This panel closes the rear of a fire robot beside its water inlets and holds two M27 bulkhead fittings; measured left from the vehicle's centreline and up from the steel shelf it stands on, they sit at 45 / 85 mm (foam inlet) and 231 / 68 mm (hydraulic coupler, 165 mm proud, on which a hose may hang with 300 N). The shelf has M6 threads 110 and 330 mm left, 50 mm ahead of the panel's outer face; the water header ends 32 mm right of the centreline, and a second panel starts 370.75 mm left, joined by a strap behind the seam with an M6 thread at 358 / 180 mm. It is always wet, should hide the hoses to 200 mm above the shelf, and 25 a year are needed.

Twenty-five wet panels a year with a few holes call for laser-cut and folded sheet, in stainless 304 so that scratches from couplings do not rust. One sheet gives everything: a 211 mm high face, a 66 mm foot that reaches forward over the shelf's threads, and a 26 mm return along the top that stiffens the free edge.

The hanging hose sets the thickness. It tips the panel with 300 N × 165 mm = 49.5 N·m, which the foot's fold must carry. In 3.04 mm sheet, 399 mm wide, that is about 80 MPa on average. The worst place is the edge of the coupler's 48 mm flange, where the moment enters the sheet: about 0.9 × 49,500 N·mm / (24 mm × 3.04² mm²) = 200 MPa, against a yield of some 210 MPa. As drawn, that leaves nothing for a tug on the hose. Before the panel is made, its sheet must go up to 4 mm, which brings this to 116 MPa, with a 1 mm shim between the strap and the second panel.

The panel runs from 30 mm right to 369.25 mm left of the centreline, which leaves 2 mm to the header and a 1.5 mm seam. The fitting holes are 27.5 mm for M27. The three screw holes are 6.6 mm for M6, which takes up the folding error.

The model, in CadQuery:

```python
"""Rear panel, drawn where it stands on the vehicle: x forward, y left from the centreline, z up.
The shelf's top is at z = 575, the panel's outer face at x = -1085."""

import cadquery as cq

T3 = 3.04
CLEAR = {3: 3.4, 4: 4.5, 6: 6.6, 8: 9, 10: 11, 12: 13.5, 16: 17.5}  # ISO 273 medium
SHELF_Z = 575
PANEL_X, PANEL_YS, PANEL_TOP, PANEL_SCREW_X, PANEL_SCREW_YS = -1085, (-30, 496), 786, -1035, (110, 330, 392, 470)
PANEL_SEAM, STRAP_SCREW_YS, STRAP_SCREW_Z = 370, (358, 462, 482), 755
COUPLER_YS, COUPLER_Z, FOAM_AT, BULKHEAD_THREAD = (231, 428), 643, (45, 660), 27


def panel(ys):
    """The stretch of the rear panel between these two y."""
    bend = 4 + T3  # outside radius
    top_end, shelf_end = PANEL_X + 26, PANEL_SCREW_X + 16
    sheet = (
        cq.Workplane("XZ", origin=(0, max(ys), 0))
        .moveTo(top_end, PANEL_TOP)
        .lineTo(PANEL_X + bend, PANEL_TOP)
        .tangentArcPoint((PANEL_X, PANEL_TOP - bend), relative=False)
        .lineTo(PANEL_X, SHELF_Z + bend)
        .tangentArcPoint((PANEL_X + bend, SHELF_Z), relative=False)
        .lineTo(shelf_end, SHELF_Z)
        .lineTo(shelf_end, SHELF_Z + T3)
        .lineTo(PANEL_X + bend, SHELF_Z + T3)
        .tangentArcPoint((PANEL_X + T3, SHELF_Z + bend), relative=False)
        .lineTo(PANEL_X + T3, PANEL_TOP - bend)
        .tangentArcPoint((PANEL_X + bend, PANEL_TOP - T3), relative=False)
        .lineTo(top_end, PANEL_TOP - T3)
        .close()
        .extrude(abs(ys[1] - ys[0]))
    )
    upright = cq.Workplane("YZ", origin=(PANEL_X - 1, 0, 0))
    bulkheads = (
        upright.pushPoints([*((y, COUPLER_Z) for y in COUPLER_YS), FOAM_AT])
        .circle((BULKHEAD_THREAD + 0.5) / 2)
        .extrude(5)
    )
    strap_screws = (
        cq.Workplane("YZ", origin=(PANEL_X - 1, 0, 0))
        .pushPoints([(y, STRAP_SCREW_Z) for y in STRAP_SCREW_YS])
        .circle(CLEAR[6] / 2)
        .extrude(5)
    )
    shelf_screws = (
        cq.Workplane("XY", origin=(0, 0, SHELF_Z - 1))
        .pushPoints([(PANEL_SCREW_X, y) for y in PANEL_SCREW_YS])
        .circle(CLEAR[6] / 2)
        .extrude(5)
    )
    return sheet.cut(bulkheads).cut(strap_screws).cut(shelf_screws)


result = panel((PANEL_YS[0], PANEL_SEAM - 0.75))
```
